A robot arm shows its state by a lit band round its foot, and this part spreads the light and closes the gap in front of the lamps. Heights run from the foot's flat top, which ends at radius 90.5 mm. On that top lies a lamp board, radius 77 to 87 mm and 1.6 mm thick, with twelve groups of coloured LEDs. At a height of 10 mm a rubber band begins, 91 mm in outer radius; its edge bead, between radii 87.3 and 89.3 mm, presses down on this part and seals there. The part doesn't move and carries only the bead's pressure. It meets hose spray, dust, knocks and 0 to 50 °C. We need 1,500 a year.

The part has to pass light, scatter it and take knocks, so I choose a diffusing polycarbonate. It is a plain ring, injection moulded in one piece, so there is no joint to leak or show as a dark line.

The outside is 90.5 mm in radius at the bottom, flush with the foot's edge. The wall is 3 mm there, which leaves 0.5 mm to the lamp board and gives a 3 mm wide face to bond to the foot all round. The height is 10 mm, so the top meets the rubber bead.

Both walls lean 1° so that the ring leaves the mould. That takes 0.17 mm a side, and the top is still 2.65 mm wide, from radius 87.7 to 90.3 mm, under most of the bead's width. There are no clips or holes: the bond holds the ring and seals its lower edge.

The part in build123d (millimetres):

```python
"""Light ring."""

import math
from build123d import *

FOOT_TOP_R = 90.5
LIGHT_HEIGHT, LIGHT_WALL = 10, 3


def section(*corners):
    """A half section to revolve, from corners (radius, height) or (radius, height, chamfer)."""
    points = []
    for before, corner, after in zip(corners[-1:] + corners, corners, corners[1:] + corners[:1]):
        here = Vector(corner[:2])
        points += [here + (Vector(other[:2]) - here).normalized() * corner[2] for other in (before, after)] if len(corner) > 2 else [here]
    with BuildSketch(Plane.XZ) as sketch:
        with BuildLine():
            Polyline(*points, close=True)
        make_face()
    return sketch.sketch


draft = LIGHT_HEIGHT * math.tan(math.radians(1))
with BuildPart() as diffuser:
    revolve(section((FOOT_TOP_R - LIGHT_WALL, 0), (FOOT_TOP_R, 0), (FOOT_TOP_R - draft, LIGHT_HEIGHT), (FOOT_TOP_R - LIGHT_WALL + draft, LIGHT_HEIGHT)), Axis.Z)

result = diffuser.part
```
